This housing holds a robot's joint unit and joins it, at right angles, to the arm's tubular link.

- Datum: joint axis z, open face z = 0, link toward +x; mm.
- Joint unit, from z = 0: flange Ø110 seats at z 24; behind it a Ø94.97 pilot, then a Ø90 body. Twelve M4 screws on Ø102, the first at 15°, project 7 past the seat.
- Link spigot: Ø92.9 x 12, axis at z 62, end face at x 78. It has eight radial M4 threads for countersunk screws, 5.7 from its end; a Ø4 radial dowel on its +z side, 6.5 from the end and midway between two threads, clocks it. A rubber band, stretched to a bore of Ø103, covers the screws.
- Cap: Ø118, on a plane through z 104, rising 25° toward +x. Three M3 screws at radius 51.5, at 60°, 180° and 300°; its pillars reach 5 below the plane.
- A Ø6 cable runs down at x 50 and into the link.
- Peak moment 157 N m. Indoors, wiped with ethanol.
- 100 a year.

Two hollow barrels meet at a right angle, with a seat ring and three lugs inside. Milling that from solid wastes most of the block, and a die is too much tooling for 100 a year. It is sand cast in A356 round one core, milled at its three ends, drilled and painted.

The barrel is Ø118 with a 4.5 wall. That leaves 9.5 beside the Ø90 body for the 6 mm cable. The moment gives only about 5 MPa in the lip, even with its screw holes taken out, so strength does not set the wall.

The unit seats at z 24 on a ring with a Ø95 bore. The ring runs back into the wall at 45°, and holds twelve blind M4 threads 8.1 deep.

The link's socket has a lip Ø103 over Ø93, 11.2 high. Eight countersunk holes, 0.1 nearer the 3 mm ledge than the threads, draw the spigot onto it. A slot of 4.04 takes the dowel.

The model, in build123d:

```python
"""Arm housing."""

import math
from collections import namedtuple
from types import SimpleNamespace as Sizes
from build123d import *

LARGE_SOCKET = Sizes(name="Large", band_d=119, lip=113, bore=100, band=12, gap=0.8, screw=(4, 16), screw_z=5.6, count=8, dowel=16, dowel_z=6.5)
TUBE_SOCKET = Sizes(name="Tube", band_d=108.6, lip=103, bore=93, band=12, gap=0.8, screw=(4, 12), screw_z=5.6, count=8, dowel=16, dowel_z=6.5)
SOCKET_LEDGE = 3
SINK_UNDER = 0.2
DOWEL_D = 4
DOWEL_PLAY = 0.04
LARGE = Sizes(
    name="Large", socket=LARGE_SOCKET, d=118, wall=4.5, mouth=111, ring=(37, 44), seam_angle=25,
    lug_r=51.5, lug_d=10, cap_screw=(3, 10), cap_round=8,
    seat=20, gear_d=110, gear_t=9, gear_pcd=102, gear_count=12, gear_screw=(4, 20), gear_body=90, gear_depth=27.5,
    out_d=76, out_pcd=57, out_screw=(4, 12), web=7, pocket=68,
    in_bore=29, in_shaft=35, in_d=42, in_end=33.5, in_pcd=35.5, in_screw=(3, 8), in_web=4,
    casing_t=4, casing_d=95, casing_rear=90, wall_at=79, brake_at=88,
    motor_d=85, stack=13, stack_at=58, winding=5.5, rim=2.2, gap_d=63, rotor_bore=51,
    hub_d=56, bearing=(50, 65, 7), spacer_d=54, wave=(58, 0.5), flats=48, shaft_end=112.5,
    brake=(88, 18), brake_ear=3, standoff_pcd=76, standoff=30, lead_r=37, lead_d=5, lead_way=50, plug_r=33, wire=2,
    tube=(26, 2), tail_bearing=(30, 42, 7), tail_at=104.1, collar=33.5, tube_screw=(4, 6), tube_screw_angle=135,
    hub_wall=4, motor_ring=(40, 50), output_ring=37, board_d=92, board_hole=24, board_notch=37, cable=6,
    bridge_lift=12, bridge_t=3.5, bridge_eye=(22, 36),
    rated=67, peak=157,
)
LUG_ANGLES = (60, 180, 300)
LUG_UNDER = 5
LUG_H = 11
ARM_HOUSING = Sizes(name="Arm housing", joint=LARGE, axis=62, branch=106, reach=78, socket=TUBE_SOCKET, seam=42)
PITCH = {1.6: 0.35, 2: 0.4, 2.5: 0.45, 3: 0.5, 4: 0.7, 5: 0.8, 6: 1, 8: 1.25, 10: 1.5, 12: 1.75, 16: 1.5}
CORE = {1.6: 1.25, 2: 1.6, 2.5: 2.05, 3: 2.5, 4: 3.3, 5: 4.2, 6: 5, 8: 6.8, 16: 14.5}
CLEAR = {1.6: 1.8, 2: 2.2, 2.5: 2.9, 3: 3.4, 4: 4.5, 5: 5.5, 6: 6.6, 8: 9, 12: 13}
SUNK_HEAD = 2.24  # ISO 10642
UP, DOWN = (Align.CENTER, Align.CENTER, Align.MIN), (Align.CENTER, Align.CENTER, Align.MAX)
Holes = namedtuple("Holes", "places d depth kind sink blind", defaults=("drill", 0, False))


def facing(at, way):
    return Location(Plane(at, z_dir=way))


def spots(points, z, way=1):
    return [facing((x, y, z), (0, 0, way)) for x, y in points]


def polar(r, angle):
    return r * math.cos(math.radians(angle)), r * math.sin(math.radians(angle))


def bolt_circle(pcd, count, z, way=1, start=0):
    return spots([polar(pcd / 2, start + k * 360 / count) for k in range(count)], z, way)


def pilot_depth(holes):
    """How deep the drill's full diameter goes: in a blind hole, past the tap or the reamer."""
    return holes.depth + holes.blind * {"tap": 2 * PITCH.get(holes.d, 0), "ream": 0.8}.get(holes.kind, 0)


def drill(*sets):
    """Cuts sets of holes out of the part that is being built."""
    for holes in sets:
        with Locations(*holes.places):
            Cylinder(holes.d / 2, holes.depth, align=DOWN, mode=Mode.SUBTRACT)
            if holes.blind and holes.kind in ("tap", "ream"):
                pilot = CORE[holes.d] if holes.kind == "tap" else holes.d - 0.2
                Cylinder(pilot / 2, pilot_depth(holes), align=DOWN, mode=Mode.SUBTRACT)
                if holes.kind == "ream":
                    with Locations((0, 0, -pilot_depth(holes))):  # the drill's point
                        Cone(0, pilot / 2, 0.3 * pilot, align=DOWN, mode=Mode.SUBTRACT)
            if holes.sink:
                Cone(holes.d / 2, holes.sink / 2, (holes.sink - holes.d) / 2, align=DOWN, mode=Mode.SUBTRACT)


def chamfered(profile):
    """The corners (r, z) of a turned profile. A third figure is that corner's chamfer."""
    points = []
    for before, (r, z, *size), after in zip(profile[-1:] + profile[:-1], profile, profile[1:] + profile[:1]):
        for other in (before, after) if size else ():
            share = size[0] / math.dist((r, z), other[:2])
            points.append((r + (other[0] - r) * share, z + (other[1] - z) * share))
        points += [] if size else [(r, z)]
    return points


def half_section(profile):
    with BuildSketch(Plane.XZ) as sketch:
        Polygon(*chamfered(profile), align=None)
    return sketch.sketch


def turned(profile, *holes):
    with BuildPart() as piece:
        revolve(half_section(profile), Axis.Z)
        drill(*holes)
    return piece.part


def radial(r, angle, z):
    return facing((*polar(r, angle), z), (*polar(1, angle), 0))


def socket_places(socket, d, lift=0):
    """The radial screws of a socket whose floor is z = 0, on a cylinder of d."""
    return [radial(d / 2, (k + 0.5) * 360 / socket.count, socket.screw_z + lift) for k in range(socket.count)]


def lip_holes(socket, floor=Location()):
    d = socket.screw[0]
    places = [floor * place for place in socket_places(socket, socket.lip)]
    return Holes(places, CLEAR[d], (socket.lip - socket.bore) / 2 + 0.5, sink=round(SUNK_HEAD * d + 2 * SINK_UNDER, 1))


def slot_floor(socket):
    return socket.dowel_z - DOWEL_D / 2 - 0.5


def cut_dowel_slot(socket, floor):
    with Locations(floor * Pos((socket.lip + socket.bore) / 4, 0, slot_floor(socket))):
        Box((socket.lip - socket.bore) / 2 + 1, DOWEL_D + DOWEL_PLAY, socket.band, align=UP, mode=Mode.SUBTRACT)


def lip_profile(socket):
    top = socket.band - socket.gap
    return [(socket.lip / 2, 0), (socket.lip / 2, top), (socket.bore / 2, top, 0.5), (socket.bore / 2, 0), (socket.bore / 2 - SOCKET_LEDGE, 0)]


def add_lip(socket, floor):
    with Locations(floor):
        add(turned(lip_profile(socket)[:-1]))
    cut_dowel_slot(socket, floor)


def branch_floor(h):
    return Location(Plane((h.reach, 0, h.axis), x_dir=(0, 0, 1), z_dir=(1, 0, 0)))


def seam_plane(h, origin=0):
    """The slanted face between housing and cap."""
    run, rise = polar(1, h.joint.seam_angle)
    return Plane((0, 0, h.axis + h.seam - origin), x_dir=(run, 0, rise), z_dir=(-rise, 0, run))


def barrel_length(h):
    return h.axis + h.seam + h.joint.d / 2 * math.tan(math.radians(h.joint.seam_angle)) + 6


def lug_tops(h):
    j, slope = h.joint, math.tan(math.radians(h.joint.seam_angle))
    return [(x, y, round(h.axis + h.seam + x * slope - LUG_UNDER)) for x, y in (polar(j.lug_r, a) for a in LUG_ANGLES)]


def gear_holes(h):
    j = h.joint
    d, length = j.gear_screw
    depth = round(length - j.gear_t - j.casing_t + 1.6 * PITCH[d], 1)
    return Holes(bolt_circle(j.gear_pcd, j.gear_count, j.seat + j.casing_t, -1, 180 / j.gear_count), d, depth, "tap", blind=True)


def lug_holes(h):
    d, length = h.joint.cap_screw
    return Holes([Pos(*top) for top in lug_tops(h)], d, length - 3 + 1, "tap", blind=True)


def housing_skin(h, stock=0):
    with BuildPart() as skin:
        with Locations((0, 0, -stock)):
            Cylinder(h.joint.d / 2, barrel_length(h) + stock, rotation=(0, 0, 180), align=UP)
        with Locations(branch_floor(h) * Pos(0, 0, stock)):
            Cylinder(h.branch / 2, h.reach + stock, align=DOWN)
    return skin.part


def housing_room(h, stock=0):
    """What the core leaves: the barrel with its seat ring and three lugs, and the branch."""
    j = h.joint
    seat, inside, top = j.seat + j.casing_t - stock, j.d / 2 - j.wall, barrel_length(h) + 1
    ledge, branch, slope = h.socket.bore / 2 - SOCKET_LEDGE, h.branch / 2 - j.wall, (j.ring[1] - j.ring[0]) / (inside - j.casing_d / 2)
    with BuildPart() as way:
        with Locations(branch_floor(h)):
            add(turned([(0, -h.reach), (branch, -h.reach), (branch, ledge - branch - j.wall), (ledge, -j.wall), (ledge, 3), (0, 3)]))
        revolve(half_section([(0, -1), (j.d / 2, -1), (j.d / 2, j.ring[1] + 1), (0, j.ring[1] + 1)]), Axis.Z, mode=Mode.SUBTRACT)
    with BuildPart() as room:
        revolve(half_section([(0, -3), (j.mouth / 2 - stock, -3), (j.mouth / 2 - stock, seat, *[stock] * bool(stock)), (j.casing_d / 2 - stock, seat), (j.casing_d / 2 - stock, j.ring[0] - stock * slope),
                              (inside, j.ring[1]), (inside, top), (0, top)]), Axis.Z)
        add(way.part)
        for (x, y, z), angle in zip(lug_tops(h), LUG_ANGLES):
            with BuildSketch(Plane.XY.offset(z + stock)):
                with Locations(Pos(x, y) * Rot(0, 0, angle) * Pos(j.lug_d / 2, 0)):
                    SlotCenterToCenter(j.lug_d, j.lug_d - 2.2)
            extrude(amount=-LUG_H - stock, mode=Mode.SUBTRACT)
    return room.part


h = ARM_HOUSING

j = h.joint
with BuildPart() as body:
    add(housing_skin(h))
    add(housing_room(h), mode=Mode.SUBTRACT)
    split(bisect_by=seam_plane(h), keep=Keep.BOTTOM)
    add_lip(h.socket, branch_floor(h))
    with Locations(*lug_tops(h)):  # spot faces for the cap's pillars
        Cylinder(j.lug_d / 2, 3 * LUG_UNDER, align=UP, mode=Mode.SUBTRACT)
    with Locations((0, 0, j.seat + j.casing_t)):  # lead-in for the joint unit's pilot
        Cone(j.casing_d / 2 + 0.5, j.casing_d / 2, 0.5, align=UP, mode=Mode.SUBTRACT)
    drill(gear_holes(h), lug_holes(h), lip_holes(h.socket, branch_floor(h)))

result = body.part
```
